This is the inboard half of a drone's arm, between the hub and a folding joint. Measure x outward from the hub's centre. The hub clamp grips it from x = 168 to 228 and the joint's clamp from x = 492 to a shoulder at 555; both bores are 45.05 mm. The inboard end should stand 2 mm out of the hub clamp. An M4 screw enters from the same side, level with the axis, at x = 198 and x = 520, to fix length and roll. The rotor pulls up with 330 N at x = 1,095, and the arm should bend little under it. Wires lie in loose turns inside and need 36 mm of clear bore. It works outdoors in water spray. Quantity: 900 a year.

The clamps fix the outside at 45 mm and the length at 389 mm, so wall and material are what I choose. The worst section is where the tube leaves the hub clamp: 330 N × 867 mm = 286 N m.

I take 7075-T6 with a 1.5 mm wall. Its section modulus is 2,157 mm³, which gives 133 MPa, well under the alloy's yield. Stiffness sets the wall: at 1 mm the tube would bend 45% more. The bore is 42 mm, so the wires have room, and the tube weighs 224 g.

It is sawn from tube and drilled. The two 4.1 mm holes go through one wall only, at the side, where upward bending causes almost no stress. Anodising protects it from the spray.

CAD program (build123d, mm):

```python
"""Inner tube."""

from build123d import *

TUBE_D = 45
INNER_WALL = 1.5
INNER_TUBE = (166, 555)
ROOT_STUD = 198  # a screw in a hole of the tube sets the arm's length and roll
HINGE_R = 585
INNER_STUD = -65
SUB = Mode.SUBTRACT


def rod(d, start, way, length):
    """A cylinder from a point along a direction: a hole or a pin."""
    return Solid.make_cylinder(d / 2, length, Plane(origin=start, z_dir=way))


def arm_tube(ends, wall):
    with BuildPart() as tube:
        with BuildSketch(Plane.YZ.offset(ends[0])):
            Circle(TUBE_D / 2)
            Circle(TUBE_D / 2 - wall, mode=SUB)
        extrude(amount=ends[1] - ends[0])
    return tube.part


blank = arm_tube(INNER_TUBE, INNER_WALL)
with BuildPart() as tube:
    add(blank)
    add([rod(4.1, (x, 0, 0), (0, -1, 0), TUBE_D) for x in (ROOT_STUD, HINGE_R + INNER_STUD)], mode=SUB)

result = tube.part
```
